The hollow shaft in a robot joint's motor turns at up to 3,000 rpm and passes 20 N m at peak. Datum: the face that bolts to the reducer's input; distances run rearward.

- Reducer input: a Ø48 collar standing 2 proud, six M4 threads on Ø96
- Motor windings begin at 12, outside Ø89
- Magnet ring: bore 72, from 16.5 to 70.5, bonded
- Ball bearing 50 × 65 × 7, from 78 to 85, carrying the rear end
- Brake disc, from 92 to 125.5: bore 48 with two flats 45 apart; it slides, and holds 16 N m
- Encoder ring: bore 44, 5 wide, stopped at 126.5
- A fixed-length cable tube, Ø37, runs through the middle at another speed.

The motor gets warm, and the bearing must stay tight. Two joints per robot use it: 300 a year.

Every seat steps down toward the rear, so magnet ring, bearing, brake disc and encoder ring all go on from one end. I turn it from 42CrMo4 hollow bar. Steel grows with the bearing's ring; an aluminium shaft 60 °C warmer would add about 0.036 mm to a 0.02 mm press fit.

The bore is 40, which leaves 1.5 mm round the cable tube. Stress is no issue: 16 N m on the thin section behind the bearing, about 45 over 40, gives some 2.4 MPa.

The hub is Ø104 and 6 thick. With 4 mm screw heads it ends 2 mm before the windings. A shallow recess in its face centres on the reducer's collar.

The bearing's seat is ground to 50.02 against a shoulder. Behind it, two flats are milled 45 apart on a Ø48 tail for the disc. The last 5 mm are Ø44, with a shoulder for the encoder ring.

The flats start at 90, 2 mm ahead of the disc, which must slide 0.2 mm forward to reach the brake's front friction face. Flats that started at 92, exactly where the disc does, would stop it short, and the brake might not hold its 16 N m.

The part in OpenSCAD (millimetres):

```openscad
// Base rotor shaft. The face that bolts to the reducer's input is z = -90; the rear lies toward -z.

$fn = 192;
eps = 0.01;

SEAM = 1.5;
PILOT = 3;
FIT = 0.04;
OUT_Z = SEAM + PILOT;

depth = 45;
rise = 38;
hub = 104;
hub_t = 6;
hub_pcd = 96;
hub_m = 4;
bore = 40;
stack = 50;
winding = 6.5;
rotor = 72;
bearing = 50;
tail = 48;
flats = 45;
brake_l = 36;
ring_seat = 44;

BEARING_PRESS = 0.02;
SPIGOT = 3;
INPUT_T = 8;
CASE_END_T = 10;
RING_T = 5;

// stations along the axis; the housing's seam is 0, the output looks to +z
seat = OUT_Z - rise;
rear = seat - depth;
shaft = rear - SPIGOT - 0.5 - INPUT_T;
stack_top = shaft - hub_t - hub_m - 2 - winding;
stack_end = stack_top - stack;
wall = stack_end - winding - 3;
case_end = wall - CASE_END_T;
brake_end = case_end - brake_l;
shaft_end = brake_end - 2.5 - RING_T;

CLEAR = 4.5;

module circle_of(pcd, n, start = 0) {
    for (k = [0 : n - 1])
        rotate([0, 0, start + 360 * k / n])
            translate([pcd / 2, 0, 0])
                children();
}

module rotor_shaft_profile() {
    magnet_r = (rotor - 0.04) / 2;
    seat_r = (bearing + BEARING_PRESS) / 2;
    pilot_r = (bore + 8 + FIT) / 2;
    shoulder = stack_top + 2;
    tail_r = tail / 2;
    end_r = ring_seat / 2;

    polygon([
        // outside, from the hub to the rear
        [hub / 2 - 0.5, shaft],
        [hub / 2, shaft - 0.5],
        [hub / 2, shaft - hub_t],
        [magnet_r + 1.5, shaft - hub_t],
        [magnet_r + 1.5, shoulder],
        [magnet_r, shoulder],
        [magnet_r, stack_end - 2.5],
        [magnet_r - 0.5, stack_end - 3],
        [seat_r + 1.5, stack_end - 3],
        [seat_r + 1.5, wall],
        [seat_r, wall],
        [seat_r, case_end + 2],
        [tail_r, case_end + 1],
        [tail_r, shaft_end + RING_T + 0.3],
        [tail_r - 0.3, shaft_end + RING_T],
        [end_r, shaft_end + RING_T],
        [end_r, shaft_end + 0.3],
        [end_r - 0.3, shaft_end],
        // inside, from the rear to the hub
        [bore / 2, shaft_end],
        [bore / 2, shaft - 2.5],
        [pilot_r, shaft - 2.5],
        [pilot_r, shaft - 0.5],
        [pilot_r + 0.5, shaft]
    ]);
}

module rotor_shaft() {
    difference() {
        rotate_extrude()
            rotor_shaft_profile();

        // flats for the brake disc; they start 2 ahead of it, so that it can slide to the front friction face
        for (side = [0, 1])
            mirror([side, 0, 0])
                translate([flats / 2, -tail, shaft_end])
                    cube([tail - flats / 2, 2 * tail, case_end - 2 - shaft_end]);

        circle_of(hub_pcd, 6)
            translate([0, 0, shaft - hub_t - eps])
                cylinder(d = CLEAR, h = hub_t + 1 + eps);
    }
}

rotor_shaft();
```
